A robot's control cabinet is a bent steel shell with 1.9 mm walls, open at the top and front, and needs a closure that keeps falling paint mist off the electronics. Inside, the shell is 438 mm wide and 256 mm deep from its front lips to its back wall, with 1.9 mm radii in all four corners; its top edge is at z 1750, the two front lips leave 406 mm between them, and the top edge of the door below is at z 1729 and needs a 4 mm gap. Nothing stands on it, and 200 are made a year.

Paint lands here all day, so the top should be one unbroken face with its seams at the rim. A single DC01 sheet, 1.9 mm like the shell, lies inside the walls and flush with their top edge. It is welded there and the seam is sealed. Equal thickness makes an even weld, and all four corners are rounded to follow the shell's bends.

Only the front has a bend. A lip 406 mm wide fills the space between the shell's two front lips and hangs down 17 mm, to z 1733, which leaves the door its 4 mm gap. The lip also stiffens the one edge that no wall supports.

The sheet has no holes, so nothing can leak through it. Its front corners run on past the start of the bend to the shell's two front lips. A straight edge there would stop 1.9 mm short of them and leave an open slot 16 mm long at each corner, where paint could fall in. A notch 1 mm wide and 1.9 mm deep parts each corner from the bend, so that the sheet doesn't tear, and the weld fills it before the seam is sealed. Laser cutting and one bend make it without any tool of its own.

CAD program (CadQuery, mm):

```python
"""Cabinet roof."""

import cadquery as cq

SHEET = 1.9
HALF = 370
TOP_Z = 1750
UPPER_X = -72
UPPER_BACK = -110
FRAME_OUT = HALF - SHEET
LIP = 17.8
TOP_LIP = 17
RELIEF = 1  # width of the notch at each end of the bend; the weld fills it

BEND = 2 * SHEET
UPPER_IN = (UPPER_X + SHEET, FRAME_OUT, UPPER_BACK - SHEET)


def cabinet_plate():
    """The roof's flat part, inside the shell. Its front corners reach the shell's lips, beside the bend."""
    left, right, back = UPPER_IN
    front, bend = -HALF + SHEET, -HALF + BEND
    start, end = UPPER_X + LIP - RELIEF, HALF - LIP + RELIEF
    recess = (
        cq.Workplane("XY", origin=(start, front - 1, TOP_Z - SHEET - 1))
        .box(end - start, bend - front + 1, SHEET + 2, centered=False)
    )
    return (
        cq.Workplane("XY", origin=(left, front, TOP_Z - SHEET))
        .box(right - left, back - front, SHEET, centered=False)
        .edges("|Z")
        .fillet(SHEET)
        .cut(recess)
    )


def front_flange():
    """The front edge, turned down by a right angle."""
    inner = -HALF + BEND + 0.5
    return (
        cq.Workplane("YZ", origin=(UPPER_X + LIP, 0, 0))
        .moveTo(inner, TOP_Z)
        .lineTo(-HALF + BEND, TOP_Z)
        .tangentArcPoint((-HALF, TOP_Z - BEND), relative=False)
        .lineTo(-HALF, TOP_Z - TOP_LIP)
        .lineTo(-HALF + SHEET, TOP_Z - TOP_LIP)
        .lineTo(-HALF + SHEET, TOP_Z - BEND)
        .tangentArcPoint((-HALF + BEND, TOP_Z - SHEET), relative=False)
        .lineTo(inner, TOP_Z - SHEET)
        .close()
        .extrude(HALF - UPPER_X - 2 * LIP)
    )


def make_cabinet_roof():
    return cabinet_plate().union(front_flange())


result = make_cabinet_roof()
```
